The remote of a toy is steered by one thumb on a sprung stick, and the stick needs a pad.

Heights are from the stick's square shoulder, 4 x 4 mm:
- A round post, 2.0 mm in diameter, rises 3.0 mm from the shoulder.
- The remote's face lies 4.0 mm up and has a round opening, 16.6 mm across, with a rim 0.4 mm higher.
- The stick slides 1.2 mm each way along two axes. A 1 N push moves it.
- The pad goes on before the board enters the shell from behind, so it must pass the opening.
- The pad should cover most of the opening in every position.
- The pad must be found by touch and may not stand more than 2.5 mm over the face.
- A child may press straight down with 20 N.

It is held without screws or adhesive. Indoor use, 200,000 a year.

A pad wide enough to cover the opening would be too large for the thumb, so it gets a skirt. The pad is 10.2 mm across and the skirt 14 mm. This leaves 1.3 mm all round in the opening, enough for 1.2 mm of travel. On a full diagonal the opening stops the skirt first.

The top stands 1.8 mm over the face. A small dimple and four raised pointers tell the thumb where it is.

Inside, a 4.4 mm hub has a 1.93 mm bore, 0.07 mm under the post, which holds by friction. The bore is 0.9 mm deeper than the post is long, so the hub's foot lands on the square shoulder. A 20 N press then goes through about 10 mm² there, some 2 MPa, and not through the press fit.

The bore stretches by up to 3.6 % on the post. ABS is tough enough to try this, but the hub must be tested for cracks. The roof is 1.5 mm thick and the space round the hub is cored out. The mould parts at the skirt's foot, out of sight.

The model, in OpenSCAD:

```openscad
// Thumb pad. Z = 0 is the top of the remote's board; the stick's square shoulder lies at Z = 3.8.

$fn = 96;
eps = 0.01;

GRIP = 0.07;
LEAD = 0.3;

BOARD_T = 1;
REMOTE_BOARD_Z = -1;
STICK_SIZE = [14, 14, 3];
STICK_POST = 2;
THUMB_D = 10.2;
THUMB_TOP = 9.6;
SKIRT_D = 14;
SKIRT_Z = [6.5, 7.3, 8.3];  // the skirt's foot, rim and top

r = THUMB_D / 2;
skirt = SKIRT_D / 2;
low = SKIRT_Z[0];
rim = SKIRT_Z[1];
high = SKIRT_Z[2];
roof = THUMB_TOP - 1.5;
foot = REMOTE_BOARD_Z + BOARD_T + STICK_SIZE[2] + 0.8;

// A hole going up from its mouth, with a lead-in.
module bore(d, mouth, end, lead = LEAD) {
    rotate_extrude()
        polygon([
            [0, mouth - eps], [d / 2 + lead, mouth - eps], [d / 2 + lead, mouth],
            [d / 2, mouth + lead], [d / 2, end], [0, end]
        ]);
}

// The pad and its skirt, with the top's outer edge rounded.
module body() {
    lean = atan(0.15 / (THUMB_TOP - high));
    round_x = r - LEAD * (1 - sin(lean)) / cos(lean);
    steps = 16;
    rounding = [
        for (i = [0:steps])
            let (a = lean + (90 - lean) * i / steps)
            [round_x + LEAD * cos(a), THUMB_TOP - LEAD + LEAD * sin(a)]
    ];
    rotate_extrude()
        polygon(concat(
            [[0, foot], [2.2, foot], [2.3, roof], [r - 1.2, roof], [r - 1.1, rim],
             [skirt - 1.1, low], [skirt, low], [skirt - 0.05, rim], [r + 0.15, high]],
            rounding,
            [[1.3, THUMB_TOP], [1, THUMB_TOP - 0.25], [0, THUMB_TOP - 0.25]]
        ));
}

module pointer() {
    corners = [
        [skirt - 0.25, 0, rim + 0.1],
        [r + 0.45, 0.65, high - 0.2],
        [r + 0.45, -0.65, high - 0.2]
    ];
    polyhedron(
        points = [for (up = [-0.3, 0.25]) for (p = corners) p + [0, 0, up]],
        faces = [[0, 1, 2], [5, 4, 3], [1, 0, 3, 4], [2, 1, 4, 5], [0, 2, 5, 3]]
    );
}

// A dimpled pad with a conical skirt, which slides with it in the shell's ring.
module thumb_pad() {
    difference() {
        body();
        bore(STICK_POST - GRIP, foot, roof - 0.4, lead = 0.2);
    }
    // Four pointers
    for (angle = [0:90:270])
        rotate([0, 0, angle]) pointer();
}

thumb_pad();
```
